A gear drive sits on a sliding plate and has to be pushed toward its rack until the backlash is 0.04 mm. What is needed is a fixed abutment for the two push screws.

Datum: x from the drive's axis, y from the sliding plate's front edge (positive away from the rack), z from the deck.
- The plate's edge runs from z = -3 to 19 and is 228 mm long.
- The plate lies in a recess that ends at y = 8. The deck in front of it is flat as far as y = 26.8, where a 198 mm long cable slot begins. The drive's 14 mm motor cable rises through the slot, its near side at y = 29.8, and bends back over the abutment to the motor.
- Two M8 push screws, 40 mm long with lock nuts, should act near the plate's ends so that it can be squared up.
- Deck threads: M8 at x = ±60, y = 18.
- The drive weighs about 50 kg. Sliding it takes some 100 N; separate bolts clamp it afterwards.
- Oily, dusty surroundings.
- One per machine, 60 a year.

The force is small, so a plain bar does the job. I saw bright S235 square bar, 20 x 20, to the plate's 228 mm and blacken it. Its drawn faces are flat enough as they come, so apart from the holes only one edge needs work. The bar reaches to y = 28 and overhangs the cable slot by 1.2 mm, which does not weaken its hold. But the motor cable passes 1.8 mm from its far face and bends over the top edge there, which could chafe its sheath if left sharp. So I break that edge by 0.3 mm with a file before the bar is blackened.

Two M8 threads run through it at x = ±102, close to the plate's ends, so one screw can be turned more than the other to square the drive. They lie at z = 10, well inside the plate's edge. The 20 mm of thread guides the screws. A 40 mm screw crosses the 8 mm gap and the bar, and 12 mm remain for its lock nut.

Two 9 mm holes from the top, at x = ±60, hold the bar to the deck, clear of the push screws.

The part in FreeCAD (millimetres):

```python
"""Mesh adjuster, about the bar's middle, which lies at y = 18, z = 10 from the brief's datum. Here +y points to the rack."""

import FreeCAD as App
import Part
from FreeCAD import Vector

ADJUSTER_L = 228
ADJUSTER_SIDE = 20
PUSH_X = 102
ADJUSTER_SCREW_X = 60
EDGE_BREAK = 0.3
CLEAR = {4: 4.5, 5: 5.5, 6: 6.6, 8: 9, 10: 11, 12: 13.5, 16: 17.5, 20: 22}
Y = Vector(0, 1, 0)
Z = Vector(0, 0, 1)


def boss(points, way, d, length):
    """A cylinder from each point along way."""
    return [Part.makeCylinder(d / 2, length, p, way) for p in points]


def drill(shape, points, way, d, depth):
    return shape.cut(boss(points, way, d, depth))


half = ADJUSTER_SIDE / 2
part = Part.makeBox(ADJUSTER_L, ADJUSTER_SIDE, ADJUSTER_SIDE, Vector(-ADJUSTER_L / 2, -half, -half))
cable_edge = [e for e in part.Edges if e.CenterOfMass.isEqual(Vector(0, -half, half), 1e-4)]
part = part.makeChamfer(EDGE_BREAK, cable_edge)  # the motor cable bends over this edge
part = drill(part, [Vector(s * ADJUSTER_SCREW_X, 0, half) for s in (-1, 1)], Z * -1, CLEAR[8], ADJUSTER_SIDE)
part = drill(part, [Vector(s * PUSH_X, half, 0) for s in (-1, 1)], Y * -1, 8, ADJUSTER_SIDE)

result = part
Part.show(result)
```
